- Job: seals nine leads where they leave a mower motor's shell, against dust and spray (IP53).
- Datum: floor of the shell's notch, z = 0; y = 0 at the notch's middle.
- Shell wall: from radius 19.5 to 20.5; notch 19 wide, open at the top.
- A screwed-on cover closes the notch at z = 6.0.
- Leads, in one row at z = 3.0: three of 1.6 diameter at y = -7.4, -5.3 and -3.2; six of 1.3 from y = -1.35 to 7.4, every 1.75.
- Inside, an opening 21.6 wide is filled with epoxy up to radius 18.2.
- Outside, keep within radius 23.5.
- Sun, wet grass and a warm motor; 20,000 a year.

Each face that has to seal is moulded oversize, so that its neighbour squeezes it. EPDM stands sun, water and warmth.

The part is an H in plan, with lips 1.2 beyond the notch on both sides of the wall. The slots between the lips are 0.7 wide for a wall of 1.0, and the web is 19.3 wide for a notch of 19. The height is 6.9 as moulded, and the cover presses it to 6.0.

The nine holes are 0.2 smaller than their leads and leave at least 0.6 of rubber between them. In the mould they are formed by a comb of nine pins, which draws out before the mould opens. The leads are threaded through before their plugs are fitted, so no slits are needed.

The inner lip ends at radius 18.2 and so forms the dam for the epoxy. The outer lip reaches 21.4.

CAD program (CadQuery, mm):

```python
"""Grommet. Drawn as moulded; the cover squeezes it down onto the notch's floor, z = 0."""

import cadquery as cq

MOTOR_D = 41
COVER_AT = 122.5
SHIELD_D = 39
REAR_SHIELD_AT = 116.5
EXIT_AT = 119.5
PHASE_LEAD_D, HALL_LEAD_D, PHASE_PITCH, HALL_PITCH, LEAD_ROW_W = 1.6, 1.3, 2.1, 1.75, 14.8
NOTCH_W, GROMMET_LIP, GROMMET_INNER_R, GROMMET_OUTER_R = 19, 1.2, 18.2, 21.4
LEAD_GRIP, WALL_GRIP, GROMMET_SQUEEZE = 0.2, 0.15, 0.45  # on a lead, on each side of the wall, at each end

# d, y in the row
PHASE_LEADS = [(PHASE_LEAD_D, k * PHASE_PITCH - LEAD_ROW_W / 2) for k in range(3)]
HALL_LEADS = [(HALL_LEAD_D, LEAD_ROW_W / 2 - (5 - k) * HALL_PITCH) for k in range(6)]
LEADS = PHASE_LEADS + HALL_LEADS


def grommet_body(height):
    """An H section that grips the shell's wall on both sides of the notch."""
    base = cq.Workplane("XY", origin=(0, 0, -GROMMET_SQUEEZE))
    wall = (
        base.circle(MOTOR_D / 2 - WALL_GRIP)
        .circle(SHIELD_D / 2 + WALL_GRIP)
        .extrude(height)
        .cut(base.box(2 * MOTOR_D, NOTCH_W + 2 * WALL_GRIP, height, centered=(True, True, False)))
    )
    return (
        base.circle(GROMMET_OUTER_R)
        .circle(GROMMET_INNER_R)
        .extrude(height)
        .intersect(base.box(MOTOR_D, NOTCH_W + 2 * GROMMET_LIP, height, centered=(False, True, False)))
        .cut(wall)
    )


def grommet_holes():
    holes = cq.Workplane("YZ")
    for d, y in LEADS:
        holes = holes.moveTo(y, EXIT_AT - REAR_SHIELD_AT).circle((d - LEAD_GRIP) / 2)
    return holes.extrude(MOTOR_D)


grommet = grommet_body(COVER_AT - REAR_SHIELD_AT + 2 * GROMMET_SQUEEZE).cut(grommet_holes())

result = grommet
```
